- Frame of a 230 V axial fan, also sold as a spare: 225 × 225 × 80 mm, 5.5 mm holes on a 170 mm square in both faces.
- Datum: centre of the inlet face; heights run with the air.
- Motor foot at height 7: 20 mm spigot, four M4 on a 58 mm circle, three leads leaving 23 mm from the axis. Motor and impeller weigh 1.7 kg, acting about 40 mm beyond the foot; the axis is horizontal.
- Blades: radius 98.3 mm, from height 19 to 58; tip gap 1.5 to 3 mm.
- To be carried inside the outline: a capacitor 25 × 51 mm with an M8 stud, and a terminal strip 39 × 19 mm with two M3 screws 20 mm apart.
- Earth connection; about 30 W of motor heat to shed into the air.
- The inlet face's screws, ST4.2 with 8 mm pan heads and Torx T20, must be reachable by a driver from the outlet side.
- The outlet face carries a wire guard on four thread-forming M6 screws; its outermost ring is 190 mm across and stands 3.7 mm off the face.
- 20,000 a year.

Heat, earthing and odd-shaped seats all point to one aluminium casting, and 20,000 a year carries a die with slides. The slides form the space between the two flanges, which are up to 5 mm thick. The bore opens from 200 mm at height 7 to 202.8 mm near the outlet, which is its draft, and leaves 2.0 to 2.7 mm at the blade tips.

The motor sits on a 3 mm plate with four struts, 6 mm wide and 7 mm high. One is widened to 11.5 mm and channelled for the leads. The motor's weight gives 0.67 N·m; shared by two struts that is about 8 MPa.

Outside the ring are a ledge for the strip, with a raised earth boss beside it, and a pad for the capacitor. Two cast jaws there hold the M8 nut, so the capacitor screws in by hand. The holes of the two flanges line up, so a T20 blade, 4.5 mm across, passes through one to the other before the guard goes on; the screws themselves are dropped in from the side. Holes and threads are machined after casting.

The model, in FreeCAD:

```python
"""Fan housing."""

import math
import FreeCAD as App
import Part
from FreeCAD import Vector

FAN, FAN_DEPTH, FAN_CORNER_R, FAN_FLANGE = 225, 80, 130, 5
FAN_PITCH, FAN_HOLE = 170, 5.5  # the trade's hole square for 225 fans, in both flanges
RING_R, THROAT_R, MOUTH_R, FLARE_R = 103.5, 100, 106, 109
PAD_Z, RIB_TIP = 4.8, 114
GUARD_BOSS, GUARD_BOSS_R = 6.5, 6  # for thread-forming M6 screws, which lock themselves
ARROWS = ((3, 37, 21, 180), (-13, 42, 14, 90))  # tip's y and z, length, angle
STRUT_ANGLE, STRUT_W, STRUT_H = 211, 6, 7
CHANNEL_W, CHANNEL_H, WINDOW_R, LEAD_R = 6.5, 5.2, 112, 23
HUB_R, PLATE_Z, MOTOR_PCD = 40, 4, 58
LEDGE_ANGLE, LEDGE_R, LEDGE_Z, LEDGE_L, LEDGE_W = 208, 107, 38.5, 45, 26
EARTH_X, EARTH_H = 28.5, 1.5  # from the middle of the ledge
CAP_AT = Vector(-63, -100, 0)
CAP_Z = 10.5
CAP_D = 25
CAP_PLATE = 2
NUT_TRAP = 13.2
PILOT_D = 20
EYE_R = FAN_PITCH / math.sqrt(2)
POLE_PITCH = 10
WASHER_T = 0.8
CAP_PAD_Z = CAP_Z - WASHER_T
NUT_SEAT_Z = CAP_PAD_Z - CAP_PLATE
X_AXIS, Z_AXIS = Vector(1, 0, 0), Vector(0, 0, 1)


def polar(r, angle, z=0):
    a = math.radians(angle)
    return Vector(r * math.cos(a), r * math.sin(a), z)


def draft(height, angle):
    """How far a wall of this height leans in."""
    return height * math.tan(math.radians(angle))


def placed(shape, position, angle):
    """A copy of the shape, turned about Z and then moved."""
    return shape.transformed(App.Placement(position, App.Rotation(Z_AXIS, angle)).toMatrix())


# x up, z outward
LEDGE = App.Placement(
    polar(LEDGE_R, LEDGE_ANGLE, LEDGE_Z),
    App.Rotation(Z_AXIS, polar(1, LEDGE_ANGLE - 90), polar(1, LEDGE_ANGLE), "ZXY"),
)
LEDGE_HOLES = [Vector(-POLE_PITCH, 0, 0), Vector(POLE_PITCH, 0, 0), Vector(EARTH_X, 0, EARTH_H)]
FAN_HOLES = [polar(EYE_R, 45 + 90 * k) for k in range(4)]
MOTOR_HOLES = [polar(MOTOR_PCD / 2, STRUT_ANGLE + 45 + 90 * k) for k in range(4)]


def rounded(points, radii):
    """A closed outline through the points, each corner rounded by its radius."""
    corners = []
    for i, (p, radius) in enumerate(zip(points, radii)):
        if not radius:
            corners.append((p, None, p))
            continue
        a = (points[i - 1] - p).normalize()
        b = (points[(i + 1) % len(points)] - p).normalize()
        half = a.getAngle(b) / 2
        reach = radius / math.tan(half)
        middle = p + (a + b).normalize() * (radius / math.sin(half) - radius)
        corners.append((p + a * reach, middle, p + b * reach))
    edges = []
    for i, (start, middle, end) in enumerate(corners):
        edges.append(Part.LineSegment(corners[i - 1][2], start).toShape())
        if middle is not None:
            edges.append(Part.Arc(start, middle, end).toShape())
    return Part.Wire(edges)


def turned(profile, radii=None):
    """A solid of revolution from (r, z) corners, rounded by radii."""
    section = rounded([Vector(r, 0, z) for r, z in profile], radii or [0] * len(profile))
    return Part.Face(section).revolve(Vector(0, 0, 0), Z_AXIS, 360)


def drafted_block(length, width, height, angle):
    """A block centred on the floor, whose four walls lean in toward the top."""
    x, y, d = length / 2, width / 2, draft(height, angle)
    block = Part.makeWedge(-x, 0, -y, d - y, d - x, x, height, y, y - d, x - d)
    return block.rotated(Vector(0, 0, 0), X_AXIS, 90)


def air_way():
    """The fan's bore: drafted, with a flare at each end; the outlet's is short, so that no finger passes under the guard."""
    return turned([(0, 0), (MOUTH_R, 0), (THROAT_R, STRUT_H), (THROAT_R + 1.4, FAN_DEPTH - 4), (MOUTH_R, FAN_DEPTH), (0, FAN_DEPTH)])


def capacitor_seat(radius, z):
    """The outline of the capacitor's pad, which widens toward the ring."""
    at = CAP_AT + Vector(0, 0, z)
    left, right = at - Vector(radius, 0, 0), at + Vector(radius, 0, 0)
    end = Part.Arc(left, at - Vector(0, radius, 0), right).toShape()
    sides = Part.makePolygon([right, right + Vector(1, 32, 0), left + Vector(-1, 32, 0), left])
    return Part.Wire([end] + sides.Edges)


def arrows():
    """Raised arrows on the ring, for the way of turning and of the air."""
    skin = Part.makeCylinder(RING_R + 0.4, FAN_DEPTH).cut(Part.makeCylinder(RING_R - 1, FAN_DEPTH))
    relief = []
    for y, z, length, angle in ARROWS:
        corners = [(0, 0), (-5, 3.5), (-5, 1.5), (-length, 1.5), (-length, -1.5), (-5, -1.5), (-5, -3.5), (0, 0)]
        place = App.Placement(Vector(0, y, z), App.Rotation(X_AXIS, angle))
        outline = Part.makePolygon([place.multVec(Vector(0, u, v)) for u, v in corners])
        relief.append(Part.Face(outline).extrude(Vector(-FLARE_R, 0, 0)).common(skin))
    return relief


def housing_hull():
    """The outside of the fan housing, still solid."""
    rim, knee = FAN_FLANGE - 0.7, FAN_FLANGE + 7
    half = [(0, 0), (FAN_CORNER_R + 1, 0), (FAN_CORNER_R + 1, rim), (FLARE_R, FAN_FLANGE), (RING_R, knee)]
    profile = half + [(r, FAN_DEPTH - z) for r, z in reversed(half)]
    body = turned(profile, [3 if RING_R - 1 < r < FLARE_R + 1 else 0 for r, z in profile])

    block = Part.makeBox(FAN, FAN, FAN_DEPTH, Vector(-FAN / 2, -FAN / 2, 0))
    block = block.common(Part.makeCylinder(FAN_CORNER_R, FAN_DEPTH))
    block = block.makeFillet(20, [e for e in block.Edges if e.BoundBox.ZLength > FAN_DEPTH - 1])
    hull = body.common(block)

    root, tip = 3.2, 3.2 - 13 / math.tan(math.radians(85))
    rib = Part.Face(Part.makePolygon([
        Vector(RIB_TIP - 13, -root, 2),
        Vector(RIB_TIP, -tip, 2),
        Vector(RIB_TIP, tip, 2),
        Vector(RIB_TIP - 13, root, 2),
        Vector(RIB_TIP - 13, -root, 2),
    ])).extrude(Vector(0, 0, FAN_DEPTH - 4))
    ribs = Part.makeCylinder(RING_R - 0.1, FAN_DEPTH - 4, Vector(0, 0, 2))
    ribs = ribs.multiFuse([placed(rib, Vector(0, 0, 0), 45 + 90 * k) for k in range(4)]).removeSplitter()
    corners = [e for e in ribs.Edges if e.BoundBox.ZLength > FAN_DEPTH - 5 and abs(e.CenterOfMass.y) > 1]
    features = [ribs.makeFillet(1.5, corners)]

    for hole in FAN_HOLES:  # flats under the screw heads
        features.append(Part.makeCone(5.2, 4.4, 1, hole + Vector(0, 0, PAD_Z - 1)))

    # bosses for the guard's screws
    r = GUARD_BOSS_R
    nose = Part.makePolygon([Vector(r, 0, 0), Vector(r, r, 0), Vector(0, r, 0)])
    back = Part.Arc(Vector(0, r, 0), polar(r, 225), Vector(r, 0, 0)).toShape()
    boss = Part.Face(Part.Wire(nose.Edges + [back])).extrude(Vector(0, 0, 3))
    for k, hole in enumerate(FAN_HOLES):
        features.append(placed(boss, hole + Vector(0, 0, FAN_DEPTH - GUARD_BOSS), 180 + 90 * k))

    features.append(Part.Face(capacitor_seat(CAP_D / 2 - 0.5, 2)).extrude(Vector(0, 0, CAP_PAD_Z - 2)))

    sections = []
    for depth, shift, grow in ((0, 0, 0), (6, -1.5, 4.5)):  # ledge for the strip, leaning with its slide
        x, y = (LEDGE_L + grow / 4) / 2, (LEDGE_W + grow) / 2
        points = [Vector(u, v + shift, -depth) for u, v in ((-x, -y), (x, -y), (x, y), (-x, y))]
        sections.append(rounded(points, [1.5] * 4))
    features.append(Part.makeLoft(sections, True, True).transformed(LEDGE.toMatrix()))

    sections = []
    for height, shift, radius in ((EARTH_H, 0, 3.5), (-4.5, -2.3, 4.8)):  # earth boss
        sections.append(Part.Wire([Part.makeCircle(radius, Vector(EARTH_X, shift, height))]))
    features.append(Part.makeLoft(sections, True, True).transformed(LEDGE.toMatrix()))

    return hull.multiFuse(features + arrows()).removeSplitter()


def spider_outline(inset, z):
    """The outline of the motor plate and its struts, drawn in by inset."""
    hub, end, fillet = HUB_R - inset, MOUTH_R + 1 - inset, 5 + inset
    widths = [CHANNEL_W + 5, STRUT_W, STRUT_W, STRUT_W]
    spreads = [math.degrees(math.asin((w / 2 + 5) / (HUB_R + 5))) for w in widths]
    edges = []
    for k, width in enumerate(widths):
        spread, following = spreads[k], 90 - spreads[(k + 1) % 4]
        side = width / 2 - inset
        centre = polar(HUB_R + 5, spread)
        middle = centre + polar(fillet, 225 + spread / 2)
        foot = Vector(centre.x, side, 0)
        low_foot = Vector(centre.x, -side, 0)
        strut = [Part.Arc(polar(hub, -spread), Vector(middle.x, -middle.y, 0), low_foot).toShape()]
        strut += Part.makePolygon([low_foot, Vector(end, -side, 0), Vector(end, side, 0), foot]).Edges
        strut.append(Part.Arc(foot, middle, polar(hub, spread)).toShape())
        strut.append(Part.Arc(polar(hub, spread), polar(hub, (spread + following) / 2), polar(hub, following)).toShape())
        edges += [placed(e, Vector(0, 0, z), STRUT_ANGLE + 90 * k) for e in strut]
    return Part.Wire(edges)


def window(length, width):
    """A drafted slot, to cut from the floor up."""
    sections = []
    for z in (0, 10):
        x, r = (length - width) / 2, width / 2 - draft(z, 4)
        sections.append(Part.Wire([
            Part.LineSegment(Vector(-x, -r, z), Vector(x, -r, z)).toShape(),
            Part.Arc(Vector(x, -r, z), Vector(x + r, 0, z), Vector(x, r, z)).toShape(),
            Part.LineSegment(Vector(x, r, z), Vector(-x, r, z)).toShape(),
            Part.Arc(Vector(-x, r, z), Vector(-x - r, 0, z), Vector(-x, -r, z)).toShape(),
        ]))
    return Part.makeLoft(sections, True, True)


def housing_casting():
    # for the heads of the motor's screws
    recess = Part.makeCone(HUB_R - 3, HUB_R - 4, PLATE_Z)
    recess = recess.makeFillet(1.5, [e for e in recess.Edges if e.CenterOfMass.z > PLATE_Z - 0.1])

    casting = housing_hull().cut(air_way())

    # motor plate on four struts
    spider = Part.makeLoft([spider_outline(0, STRUT_H), spider_outline(draft(STRUT_H, 4), 0)], True, True)
    casting = casting.fuse(spider).removeSplitter()
    casting = casting.cut(recess)

    # channel for the motor leads
    channel = drafted_block(WINDOW_R - LEAD_R, CHANNEL_W, CHANNEL_H, 5)
    channel = channel.makeFillet(1.5, [e for e in channel.Edges if e.BoundBox.ZMin > CHANNEL_H - 0.1])
    casting = casting.cut(placed(channel, polar((LEAD_R + WINDOW_R) / 2, STRUT_ANGLE), STRUT_ANGLE))

    # its two windows
    casting = casting.cut(placed(window(18, 11), polar(LEAD_R, STRUT_ANGLE), STRUT_ANGLE))
    casting = casting.cut(placed(window(13, 9), polar(WINDOW_R, STRUT_ANGLE), STRUT_ANGLE))

    # pocket for the capacitor's nut
    radius, lean = CAP_D / 2 - 3.3, draft(NUT_SEAT_Z, 4)
    pocket = Part.makeLoft([capacitor_seat(radius, 0), capacitor_seat(radius - lean, NUT_SEAT_Z)], True, True)
    pocket = pocket.cut(Part.makeCone(MOUTH_R + 2, MOUTH_R + 2 + lean, NUT_SEAT_Z))
    casting = casting.cut(pocket)

    # two jaws hold the nut, so that the capacitor screws in and out by hand
    jaw = drafted_block(3.5, 9, NUT_SEAT_Z, 3).rotated(Vector(0, 0, 0), X_AXIS, 180)
    reach = NUT_TRAP / 2 + 3.5 / 2
    jaws = [jaw.translated(CAP_AT + Vector(x, 0, NUT_SEAT_Z)) for x in (-reach, reach)]
    return casting.multiFuse(jaws).removeSplitter()


holes = []
for hole in FAN_HOLES:
    holes.append(Part.makeCylinder(FAN_HOLE / 2, FAN_FLANGE, hole))
    holes.append(Part.makeCylinder(FAN_HOLE / 2, GUARD_BOSS, hole + Vector(0, 0, FAN_DEPTH - GUARD_BOSS)))
holes.append(Part.makeCylinder(PILOT_D / 2, FAN_DEPTH))  # centres the motor
for hole in MOTOR_HOLES:
    holes.append(Part.makeCylinder(2.25, FAN_DEPTH, hole))
holes.append(Part.makeCylinder(4.25, CAP_Z, CAP_AT))
for hole in LEDGE_HOLES:  # M3 for strip and earth
    holes.append(Part.makeCylinder(1.5, 9, LEDGE.multVec(hole), polar(-1, LEDGE_ANGLE)))

housing = housing_casting()
for hole in holes:
    housing = housing.cut(hole)

result = housing.removeSplitter()
Part.show(result)
```
